This is the structural floor of a 120 kg test rover, three a year, for dusty ground. Measure from its centre, x rearward, y right. A cross shaft, 30 mm above the floor's top at x -190, stands on two blocks (feet 70 × 30 at y ±213) and two brackets (feet 228 × 12 at y -4 and 48), all screwed from below and dowelled. A 134 mm clutch on the shaft, from y -93 to -10, dips through the floor. A 20 mm thick beam at y 24 swings on the shaft, runs out forward and has a tail 85 mm behind it. The rear leg's beam takes three M8 at x 265, 300 and 335, y -50; its wheel pushes up with 560 N, at x up to 695. A hull, 716 × 470 inside with cut corners, drops over the floor onto eight M8. Ten M16 × 1.5 cable sockets, the battery and the electronics also mount here. Under the clutch a guard pan, 156 × 95 outside and 112 × 89 inside, takes four M4 from below, 141 × 70 apart round x -190, y -53.5. Over the beam's slot a hood takes three M3.

Everything that must stay aligned stands on this piece, so I make it one flat plate, laser cut from 15 mm 5052, then milled and drilled. Welding would warp it.

The rear wheel bends it most beside the shaft's blocks, with up to 560 N × 0.85 m = 476 N m. Slot and window leave a 345 × 15 section there, which gives 37 MPa, so strength doesn't set the thickness. Threads do: the sockets get 15 mm of thread, and the M5 holes for the battery stay blind with 3 mm left, which keeps dust out.

The outline is 708 × 462, leaving 4 mm all round for the welded hull's errors and a foam strip. A 28 mm slot, open at the front, gives the beam 4 mm each side. The 126 × 89 window clears the clutch by about 3 mm fore and aft at the floor's top, and by 1 mm at the end next to its bracket. Under each block and bracket I mill a pad 0.5 mm deep, so that the shaft's supports stand on machined faces and not on rolled skin.

CAD program (CadQuery, mm):

```python
"""Floor. The rear carriage: it carries the pivot, the rear beam and the hull. z = 0 is its underside."""

from math import radians, tan
import cadquery as cq

EYE_Z = 78
STOP_PIN_SEAT = 5.98
FRONT_SEAT_Y = -64
REAR_SEAT_Y = 38
REAR_X = 430
PIVOT_X = -190
BEAM_T = 20
FRONT_BEAM_Y, REAR_BEAM_Y = FRONT_SEAT_Y + EYE_Z + BEAM_T / 2, REAR_SEAT_Y - EYE_Z - BEAM_T / 2
BLOCK_W = 70
BLOCK_T = 30
BLOCK_SCREW_X = 27
BLOCK_Y = 228
BEAM_TAIL = 85
REAR_BEAM_SCREWS = (95, 130, 165)
BRACKET_YS = (FRONT_BEAM_Y - 22, FRONT_BEAM_Y + 30)
BRACKET_T = 12
BRACKET_SCREWS = (-104, -86, 86, 104)
CLUTCH_D = 134
CLUTCH_L = 83
CLUTCH_Y = BRACKET_YS[0] - BRACKET_T
PAD_DEPTH = 0.5
PAD_MARGIN = 5
BLOCK_DOWEL_X = 15
BRACKET_DOWEL_X = 73
GUARD_ROOM = (112, 89, 24)
GUARD_SCREWS = (141, 70)
GUARD_Y = CLUTCH_Y - CLUTCH_L / 2 - 2
BODY_X = 368
BODY_Y = 245
CORNER = 96
WALL = 10
FLOOR_T = 15
FLOOR_GAP = 4
HULL_FOOT_SCREW = 16
HULL_FEET_X = (-40, 160)
SLOT_PLAY = 4
HOOD_PLAY = 0.2
HOOD_END = -78
DRIVE, DRIVES = (45, 74, 24), [(-100 + 58 * k, y) for y in (-148, 148) for k in range(6)]
BAR_X = (-13, 103)
BAR_Y = 90
UNITS = {"Computer": ((80, 74, 40), (-250, 125)), "Tilt sensor": ((30, 30, 14), (-85, -50)), "Contactor": ((40, 40, 55), (238, -100)),
         "Solar charger": ((60, 44, 28), (292, -98)), "Fuse block": ((44, 68, 34), (193, -35)), "Hold-up supply": ((96, 32, 80), (274, -11))}  # size and place
EAR = 9
BOARD_AT = (262, 59)
BOARD_HOLES = (55, 70, 3, 2)
SOCKET_D = 16
SOCKETS = {"front wheel": (-332, -85, 225), "front steering": (-304, -102, 225), "front arm": (-280, -128, 225), "rear wheel": (278, 160, 45), "rear steering": (312, 132, 45), "rear arm": (275, -165, -45),
           "left wheel": (-85, -88, -60), "left arm": (-135, -190, -160), "right wheel": (-85, 88, 60), "right arm": (-135, 190, 160)}  # place in the floor, and the way that the plug's lead points
PITCH = {2: 0.4, 2.5: 0.45, 3: 0.5, 4: 0.7, 5: 0.8, 6: 1, 8: 1.25, 10: 1.5}
CLEAR = {2: 2.4, 2.5: 2.9, 3: 3.4, 4: 4.5, 5: 5.5, 6: 6.6, 8: 9, 10: 11}


def holes(places, d):
    return cq.Workplane("XY").pushPoints(places).circle(d / 2).extrude(FLOOR_T)


def tapped(places, d, depth):
    """Blind metric threads, each with its tap drill two pitches deeper."""
    drill_r, drill_depth = (d - PITCH[d]) / 2, depth + 2 * PITCH[d]
    hole = (
        cq.Workplane("XZ")
        .polyline([(0, 0), (d / 2, 0), (d / 2, -depth), (drill_r, -depth), (drill_r, -drill_depth), (0, -drill_depth - drill_r * tan(radians(20)))])
        .close()
        .revolve(360, (0, 0, 0), (0, 1, 0))
        .val()
    )
    return places.eachpoint(lambda place: hole.moved(place), True)


BRACKET_HALF = 114


def octagon(inset):
    cut = CORNER - inset * (2 - 2 ** 0.5)
    x, y = BODY_X - inset, BODY_Y - inset
    return [(x, y - cut), (x - cut, y), (cut - x, y), (-x, y - cut), (-x, cut - y), (cut - x, -y), (x - cut, -y), (x, cut - y)]


def wall_sides(inset):
    """Each hull wall's outer length and place, from the rear right corner round by the front; x along it, y into the body."""
    points = [cq.Vector(*p) for p in octagon(inset)]
    return [((b - a).Length, cq.Location(cq.Plane((a + b) * 0.5, b - a, cq.Vector(0, 0, 1)))) for a, b in zip(points, points[1:] + points[:1])]


LOWER_WALLS = wall_sides(0)
CORNER_WALLS = (0, 2, 4, 6)
RIGHT_WALL = 1
LEFT_WALL = 5


def ears(size, at):
    return [(at[0], at[1] + s * (size[1] + EAR) / 2) for s in (-1, 1)]


BLOCK_BOLTS = [(PIVOT_X + x, s * (BLOCK_Y - BLOCK_T / 2)) for s in (-1, 1) for x in (-BLOCK_SCREW_X, BLOCK_SCREW_X)]
BRACKET_BOLTS = [(PIVOT_X + x, y - BRACKET_T / 2) for y in BRACKET_YS for x in BRACKET_SCREWS]
FOOT_DOWELS = [*[(PIVOT_X + x, s * (BLOCK_Y - BLOCK_T / 2)) for s in (-1, 1) for x in (-BLOCK_DOWEL_X, BLOCK_DOWEL_X)], *[(PIVOT_X + s * BRACKET_DOWEL_X, y - BRACKET_T / 2) for y in BRACKET_YS for s in (-1, 1)]]
FOOT_PADS = [*[(s * (BLOCK_Y - BLOCK_T / 2), BLOCK_W, BLOCK_T) for s in (-1, 1)], *[(y - BRACKET_T / 2, 2 * BRACKET_HALF, BRACKET_T) for y in BRACKET_YS]]  # y, and the foot's size
BEAM_BOLTS = [(REAR_X - x, REAR_BEAM_Y) for x in REAR_BEAM_SCREWS]
HULL_FEET = [LOWER_WALLS[side][1] * cq.Location((x, WALL, 0)) for side, x in [*[(side, 0) for side in CORNER_WALLS], *[(side, s * x) for side, s in ((LEFT_WALL, 1), (RIGHT_WALL, -1)) for x in HULL_FEET_X]]]
HULL_BOLTS = [(place * cq.Location((0, HULL_FOOT_SCREW, 0))).toTuple()[0][:2] for place in HULL_FEET]
BAR_POSTS = [(x, s * BAR_Y) for x in BAR_X for s in (-1, 1)]
HOOD_FRONT, HOOD_SIDES = WALL + FLOOR_GAP - BODY_X, (BRACKET_YS[0] + HOOD_PLAY, BRACKET_YS[1] - BRACKET_T - HOOD_PLAY)
HOOD_Y = sum(HOOD_SIDES) / 2
HOOD_SCREWS = [(HOOD_FRONT + 22, HOOD_SIDES[0] - 7), (HOOD_FRONT + 22, HOOD_SIDES[1] + 7), (HOOD_END + 7, HOOD_Y)]
UNIT_SCREWS = [ear for size, at in [*UNITS.values(), *[(DRIVE, at) for at in DRIVES]] for ear in ears(size, at)]


def rounded_block(at, length, width, height, r):
    return cq.Workplane("XY").box(length, width, height, centered=(True, True, False)).edges("|Z").fillet(r).translate(at)


def foot_pad(y, length, width):
    return rounded_block((PIVOT_X, y, FLOOR_T - PAD_DEPTH), length + 2 * PAD_MARGIN, width + 2 * PAD_MARGIN, PAD_DEPTH, 5.5)


floor = (
    cq.Workplane("XY")
    .polyline(octagon(WALL + FLOOR_GAP))
    .close()
    .extrude(FLOOR_T)
    .cut(rounded_block((PIVOT_X + BEAM_TAIL + 12 - BODY_X / 2, FRONT_BEAM_Y, 0), BODY_X, BEAM_T + 2 * SLOT_PLAY, FLOOR_T, 8))
    .cut(rounded_block((PIVOT_X, GUARD_Y, 0), CLUTCH_D - 8, GUARD_ROOM[1], FLOOR_T, 4))
)
for pad in FOOT_PADS:
    floor = floor.cut(foot_pad(*pad))

top = cq.Workplane("XY", origin=(0, 0, FLOOR_T))
board = cq.Workplane("XY", origin=(*BOARD_AT, FLOOR_T))
guard = cq.Workplane(cq.Plane((PIVOT_X, GUARD_Y, 0), (1, 0, 0), (0, 0, -1)))

floor = (
    floor
    .cut(holes(BLOCK_BOLTS + BRACKET_BOLTS, CLEAR[6]))
    .cut(holes(FOOT_DOWELS, STOP_PIN_SEAT))
    .cut(holes(HULL_BOLTS + BEAM_BOLTS, CLEAR[8]))
    .cut(holes([(x, y) for x, y, _ in SOCKETS.values()], SOCKET_D))  # M16 x 1.5
    .cut(tapped(top.pushPoints(UNIT_SCREWS + HOOD_SCREWS), 3, 7))
    .cut(tapped(board.rarray(*BOARD_HOLES), 3, 7))
    .cut(tapped(top.pushPoints(BAR_POSTS), 5, 9.5))
    .cut(tapped(guard.rarray(*GUARD_SCREWS, 2, 2), 4, 7.5))
)

result = floor
```
